This is the edge at which our machine folds sheet up to 3.1 m long, evenly to 1 degree from end to end. We build 100 machines a year, with one each.

The bend line is y = 0, z = 0, with y positive to the rear. The part spans the 3,180 mm between two stands, whose capped tops end at z = -20, just below it. It lies on an 8 mm bed plate whose top is at z = -20 and whose front edge is at y = 8. Gussets carry that plate every 500 mm.

In front hangs the folding apron, its face at y = -1.3. It swings up about the bend line and bows a little under load. From above, clamping fingers press the sheet down. Their soles are 33 mm long and start 1 to 8 mm behind the bend line. The back stop's fence must come to 75 mm from the bend line and ends its travel against this part.

The clamp gives 30 kN, at worst on a blank 1,000 mm long. Scale falls off the sheet.

The sheet has to be held right up to the bend, so the top edge stands only 0.3 mm behind the bend line. From there the front face leans back to 2 mm at the bottom. The gap to the hanging apron grows from 1.6 to 3.3 mm on the way down, and scale that gets in drops through.

The bar is 75 mm wide. The fingers' soles end at 41 mm at most, so they always bear fully on it, and its rear face stops the fence at 75 mm.

I use S355 flat bar, 20 mm thick when finished. On a short blank the clamp presses with 30 N/mm. Between two gussets, and without help from the bed plate, the bar would see 30 x 500² / 8 / 4,900 = 191 MPa.

It is welded down with stock left on. Top and front are then milled on the finished frame, in line with the apron's hinges, because welding would bend a finished edge.

CAD program (FreeCAD, mm):

```python
"""Bed bar."""

import FreeCAD as App
import Part
from FreeCAD import Vector

STAND_X = 1615
STAND_W = 50
STAND_IN = STAND_X - STAND_W / 2
BED_BAR_W = 75
BED_BAR_T = 20
BED_RELIEF = 2
APRON_GAP = 0.3

profile = Part.makePolygon([
    Vector(-STAND_IN, BED_RELIEF, -BED_BAR_T),
    Vector(-STAND_IN, BED_BAR_W, -BED_BAR_T),
    Vector(-STAND_IN, BED_BAR_W, 0),
    Vector(-STAND_IN, APRON_GAP, 0),
    Vector(-STAND_IN, BED_RELIEF, -BED_BAR_T),
])

result = Part.Face(profile).extrude(Vector(2 * STAND_IN, 0, 0))
Part.show(result)
```
